A coil spring of 27 mm outside diameter and 5 mm wire pushes with up to 1.2 kN on a metal foil diaphragm, and this piece spreads that load and limits the foil's upward travel. The datum is the top of the foil's flat middle, 19 mm across; outside it the foil rises at 22 degrees into an arch 1.4 mm high that ends at 48 mm and must stay free. The housing has a shoulder at 5.2 mm, open to 28 mm for the spring and to 37 mm below, that may stop the piece after 0.2 mm of lift; it also moves 0.5 mm down, in vented room air, and 1,500 are needed a year.

The piece needs a small foot for the foil and a wide rim for the shoulder, so it is a stepped disc, turned from 316L and passivated, because room air with its moisture reaches it through the vent.

The foot is flat to 19.2 mm and then rises as a cone at 22 degrees to 21.2 mm. That cone backs the start of the arch, where the foil bends most. The spring's 1.2 kN comes down on a mean diameter of 22 mm, almost straight above the foot's edge, so the disc hardly bends.

The rim is 34 mm across and starts 2.5 mm up, 1.1 mm clear of the arch. Its top at 5 mm leaves the 0.2 mm of lift, and it meets the shoulder outside the 28 mm opening. A spigot of 16.5 mm, 3 mm high, centres the spring in its 17 mm inside diameter.

CAD program (CadQuery, mm):

```python
"""Stop plate."""

from math import radians, tan
import cadquery as cq

EDGE = 0.5
ARCH_ANGLE = 22
PAD_D = 19
PAD_H = 2.5
STOP_PLATE_D = 34
STOP_PLATE_H = 5
SPIGOT_D = 16.5
SPIGOT_H = 3


def revolved(*points):
    """A round feature about Z, from (diameter, height) points, closed along the axis."""
    points = [(0, points[0][1]), *points, (0, points[-1][1])]
    section = list(dict.fromkeys((d / 2, z) for d, z in points))
    return cq.Workplane("XZ").polyline(section).close().revolve(360, (0, 0), (0, 1))


def boss(d, z0, z1, low=0, high=0):
    """A round step, chamfered at its low and high end."""
    return revolved((d - 2 * low, z0), (d, z0 + low), (d, z1 - high), (d - 2 * high, z1))


def backing(d, width, z):
    """A short cone that backs a foot of the diaphragm's arch, outward or (width < 0) inward from the diameter d."""
    return (d + width / 5, z), (d + width / 5 + 2 * width, z + abs(width) * tan(radians(ARCH_ANGLE)))


foot, flank = backing(PAD_D, 1, 0)
plate = (
    revolved(foot, flank, (flank[0], PAD_H))
    .union(boss(STOP_PLATE_D, PAD_H, STOP_PLATE_H, EDGE, 0.3))
    .union(boss(SPIGOT_D, STOP_PLATE_H, STOP_PLATE_H + SPIGOT_H, high=EDGE))
)

result = plate
```
